A small crawler's frame rails are 20 mm square slotted bars. Side plates stand beside them and a battery box sits above them, all at the same distance. We need the spacer that goes between.

- Gap from the rail's face to the neighbour's face: 28 mm.
- The rail's slot is 6.2 mm wide and runs under the middle of the spacer.
- M5 screws or studs arrive on the axis from both ends. They reach at most 11 mm past the spacer's faces.
- Worst load: 180 N across the far end, square to the rail's slot, when the machine hangs from its ropes.
- One person must be able to tighten both ends with hand tools.
- Wet, dirty service; regularly submerged.
- 160 a year.

The gap fixes the length at 28 mm. What remains is the section and how it is held while both screws are tightened. Hexagon bar answers both: a spanner holds it, and nothing has to be milled.

At 12 mm across flats it bridges the 6.2 mm slot with 2.9 mm of bearing on each side. The load bends it by 180 N × 28 mm = 5 N m. With a 5 mm thread through the middle, the section modulus is about 175 mm³, so the stress is 29 MPa, and 6061-T6 yields at about 275.

Each end is tapped M5 for 12 mm, one more than the longest screw needs. A 4.2 mm drilling runs right through, so there is no blind bottom to hold chips, and both taps run out freely.

The piece is sawn from bar, faced to length on the lathe, drilled, tapped and anodised against the wet.

The model, in FreeCAD:

```python
"""Pillar. Hexagon bar, tapped at both ends."""

import math

import FreeCAD as App
import Part
from FreeCAD import Vector

Z = Vector(0, 0, 1)
CORE = {2.5: 2.05, 3: 2.5, 4: 3.3, 5: 4.2}
PLATE_T = 4
BAR = 20
RAIL_Y = 108
MAST_Y = 160
CHEEK_Y = MAST_Y - BAR / 2 - PLATE_T
PILLAR_FLATS = 12
PILLAR_L = CHEEK_Y - RAIL_Y - BAR / 2
PILLAR_THREAD = 12


def rod(d, start, way, length):
    return Part.makeCylinder(d / 2, length, start, way)


corner_r = PILLAR_FLATS / 2 / math.cos(math.radians(30))
corners = [
    Vector(
        corner_r * math.cos(math.radians(60 * i)),
        corner_r * math.sin(math.radians(60 * i)),
        0,
    )
    for i in range(6)
]
hexagon = Part.Face(Part.makePolygon(corners + corners[:1]))
part = hexagon.extrude(Z * PILLAR_L)
part = part.cut(rod(CORE[5], Vector(0, 0, 0), Z, PILLAR_L))
for z, way in ((0, Z), (PILLAR_L, Z * -1)):
    part = part.cut(rod(5, Vector(0, 0, z), way, PILLAR_THREAD))

result = part
Part.show(result)
```
